- Two of these carry a robot's 0.9 kg head on its tilt axis, one at each side; one is driven, the other runs on a pin.
- Datum: tilt axis; x outward from the head's middle, mm.
- Driven side: servo horn face at x 55, 26 across, 8 mm spigot, four M2.5 threads on an 18 circle.
- Other side: a pin with the same 8 mm spigot, its shoulder also at x 55.
- The fixed fork's outer face is at x 52. On the pin's side an M5 cap screw's head, 8.5 across, stands out of it to x 57, 27 below the axis.
- The head's ledges lie 45 below the axis, with M3 inserts at x 70, 14 ahead and 14 behind.
- Tilt: 15° each way, with a hard stop just beyond, using that screw head.
- Servo stall: 6 N m.
- 30 a year.

One shape can serve both sides, since horn and pin share a spigot: an L of 3 mm aluminium sheet, laser-cut and bent, 44 mm wide. The tilt torque acts in the plane of the upright, where sheet is stiff.

The upright starts at x 55, 3 mm clear of the fork, and the foot turns outward to x 77 over the head's ledge. An 8.3 mm hole takes the spigot and four 2.9 mm holes the horn's screws. The foot's holes are 3.8 mm for M3, so the head can settle before it is tightened.

The stop is a curved slot at radius 27, 9.2 mm wide and 15° long each way. The screw's 8.5 mm head has 0.35 mm to spare at the ends, so it lands 0.7° past the range. A stalled servo presses it there with 6 / 0.027 = 222 N, little for the 2 mm of edge that the head meets. On the driven side the slot is simply unused.

The model, in CadQuery:

```python
"""Cheek. z = 0 is the foot's underside, 45 below the tilt axis. x = 0 is the upright's outer face, at x 58 in the brief, and x points inward here, toward the fork."""

import math
import cadquery as cq

HORN_T = 6
HORN_PCD = 18
HORN_PILOT = 8
YOKE_T = 3
YOKE_W = 44
YOKE_X = 49
CHEEK_X, CHEEK_DROP, CHEEK_END, CHEEK_SCREW = YOKE_X + HORN_T, 45, 77, (70, 14)
TILT_STOP_R, TILT_STOP, TILT_STOP_W = 27, 15, 9.2  # an M5 screw's head meets the slot's ends 0.7 degrees past the range
CLEAR = {2: 2.4, 2.5: 2.9, 3: 3.4, 4: 4.5, 5: 5.5, 8: 8.5}  # clearance holes
SIDES = (-1, 1)


def polar(r, angle):
    return r * math.cos(math.radians(angle)), r * math.sin(math.radians(angle))


def circle_of(pcd, count, start=45):
    return [polar(pcd / 2, start + k * 360 / count) for k in range(count)]


def angle_section(foot, height, t):
    """A foot toward -x and a leg that rises from x = 0."""
    return cq.Workplane("XZ").polyline(
        [(-foot, 0), (t, 0), (t, height), (0, height), (0, t), (-foot, t)]
    ).close()


outer = CHEEK_X + YOKE_T
body = (
    angle_section(CHEEK_END - outer, CHEEK_DROP + 18, YOKE_T)
    .extrude(YOKE_W / 2, both=True)
    .edges(cq.selectors.NearestToPointSelector((0, 0, YOKE_T)))
    .fillet(YOKE_T)
    .edges(cq.selectors.NearestToPointSelector((YOKE_T, 0, 0)))
    .fillet(2 * YOKE_T)
    .edges("|X and >Z")
    .fillet(16)
    .edges("|Z and <X")
    .fillet(2)
)

tilt_axis = cq.Workplane("YZ", origin=(0, 0, CHEEK_DROP))
horn_holes = (
    tilt_axis.circle((HORN_PILOT + 0.3) / 2)
    .pushPoints(circle_of(HORN_PCD, 4))
    .circle(CLEAR[2.5] / 2)
    .extrude(YOKE_T)
)

r_in, r_out = TILT_STOP_R - TILT_STOP_W / 2, TILT_STOP_R + TILT_STOP_W / 2
start, end = -90 - TILT_STOP, -90 + TILT_STOP
stop = (
    cq.Workplane("YZ", origin=(0, 0, CHEEK_DROP))
    .moveTo(*polar(r_in, start))
    .threePointArc(polar(r_in, -90), polar(r_in, end))
    .tangentArcPoint(polar(r_out, end), relative=False)
    .threePointArc(polar(r_out, -90), polar(r_out, start))
    .tangentArcPoint(polar(r_in, start), relative=False)
    .close()
    .extrude(YOKE_T)
)

screw_holes = (
    cq.Workplane("XY")
    .pushPoints([(outer - CHEEK_SCREW[0], k * CHEEK_SCREW[1]) for k in SIDES])
    .circle((CLEAR[3] + 0.4) / 2)
    .extrude(YOKE_T)
)

result = body.cut(horn_holes).cut(stop).cut(screw_holes)
```
